A satellite receiver, 13 x 14 x 5 mm and 3 g, needs a seat with open sky on the nose of a small quadcopter, above its tilting camera. It is glued in. From the midplane, the front screws and the top plate's upper face, M2 screws stand at x ±12.4, y 0 and 14 mm aft, and they must clamp the plate hard whatever the seat is made of; the camera's hood, 20 mm wide, swings with a 13.1 mm radius round an axis 7 mm ahead and 9.7 mm below, through a gap in the plate. A four-way plug enters from the rear under the receiver, its wires come up through an opening 11 mm wide that ends 16.7 mm aft, and the battery begins at 17.5 mm. The run is 500 a year.

Two things fight for the space under the receiver: the camera's hood in front and the plug behind. Printing in PA12 powder lets one piece leave room for both.

The pocket is 13.6 x 14.6 mm, 0.3 mm larger than the receiver on each side, and 5 mm deep, so the antenna lies level with the top and sees the sky. Its floor is 5.2 mm above the plate. An arch under the front rises to 4.2 mm and clears the hood's highest point, 13.1 - 9.7 = 3.4 mm. At the rear an 11 mm wide opening takes plug and wires, and a 1.4 mm bar closes the pocket above it.

Plastic under a screw head creeps, and the plate would come loose. The flanges therefore have 3.2 mm holes for screws with shoulders 3 mm wide and 1.8 mm long. The shoulders clamp the plate, and the heads only keep the holder. For this the flanges are 1.5 mm thick, not 1.8 mm like the shoulders: a powder print can come out 0.2 mm thicker, and on a 2 mm flange the head would meet plastic before the shoulder met the plate. A 1.5 mm flange that prints at 1.7 mm still leaves 0.1 mm under the head. A dab of soft silicone under each flange, clear of the holes, stills the play.

The part in FreeCAD (millimetres):

```python
"""GPS holder, drawn where it sits on the craft: the nose points to -y, the front screws stand at y -64, and the top plate's upper face is at z 30.04."""

import math

import FreeCAD as App
import Part
from FreeCAD import Vector

BELLY = 4  # underside of the bottom plate
PLATE_T = 1.52
BAY = 23  # between bottom and top plate
DECK = BELLY + PLATE_T
CEILING = DECK + BAY
ROOF = CEILING + PLATE_T
POST_X = 12.4
FRONT_POST = (POST_X, -50)
CHEEK_TOP_SCREW = (POST_X, -64)
COVER_PLAY = 0.3  # round the printed pieces, where they don't grip
HOLDER_FLANGE_T = 1.5  # the screws' shoulders are 1.8 long, so that they reach the plate through a thick print too
HOLDER_SHOULDER_D = 3
HOLDER_BAR = 1.4  # over the plug's opening
GPS_Y, GPS_Z, GPS_W, GPS_L, GPS_H = -61.3, 35.2, 13, 14, 5


def both_sides(points):
    return [(s * x, y) for x, y in points for s in (1, -1)]


def rounded(corners, z):
    """The face inside x, y, radius corners."""
    points = [Vector(x, y, z) for x, y, r in corners]
    arcs = []
    for i, p in enumerate(points):
        r = corners[i][2]
        back = (points[i - 1] - p).normalize()
        ahead = (points[(i + 1) % len(points)] - p).normalize()
        half = back.getAngle(ahead) / 2
        reach = r / math.tan(half)
        middle = (back + ahead).normalize() * (r / math.sin(half) - r)
        arcs.append((p + back * reach, p + middle, p + ahead * reach))
    edges = []
    for i, arc in enumerate(arcs):
        edges.append(Part.Arc(*arc).toShape())
        edges.append(Part.LineSegment(arc[2], arcs[(i + 1) % len(arcs)][0]).toShape())
    return Part.Face(Part.Wire(edges))


def rounded_rectangle(width, length, radius, y, z):
    w, l = width / 2, length / 2
    return rounded([(-w, y - l, radius), (w, y - l, radius), (w, y + l, radius), (-w, y + l, radius)], z)


def box(width, length, height, y, z):
    """A box centred on x 0 and y, standing on z."""
    return Part.makeBox(width, length, height, Vector(-width / 2, y - length / 2, z))


top = GPS_Z + GPS_H
flanges = []
for side in (1, -1):
    flange = rounded([(side * x, y, r) for x, y, r in [(7, -66.8, 0.5), (14.9, -66.8, 2.2), (14.9, -47.2, 2.2), (10.5, -47.2, 2), (7, -54, 0.5)]], ROOF)
    flanges.append(flange.extrude(Vector(0, 0, HOLDER_FLANGE_T)))
foot = rounded_rectangle(18.6, 17.2, 1, GPS_Y - 0.3, ROOF)
rim = rounded_rectangle(15.6, 16.6, 1, GPS_Y, top)
body = Part.makeLoft([foot.OuterWire, rim.OuterWire], True, False)
holder = body.multiFuse(flanges).removeSplitter()

holder = holder.cut(box(GPS_W + 2 * COVER_PLAY, GPS_L + 2 * COVER_PLAY, GPS_H, GPS_Y, GPS_Z))
holder = holder.cut(box(11, 12, top - HOLDER_BAR - ROOF, GPS_Y + GPS_L / 2, ROOF))  # open at the rear for the plug
holder = holder.cut(Part.makeCylinder(12.2, 8, Vector(0, CHEEK_TOP_SCREW[1], 22), Vector(0, -1, 0)))  # arch over the lens hood
for x, y in both_sides([FRONT_POST, CHEEK_TOP_SCREW]):
    holder = holder.cut(Part.makeCylinder((HOLDER_SHOULDER_D + 0.2) / 2, HOLDER_FLANGE_T, Vector(x, y, ROOF)))

result = holder
Part.show(result)
```
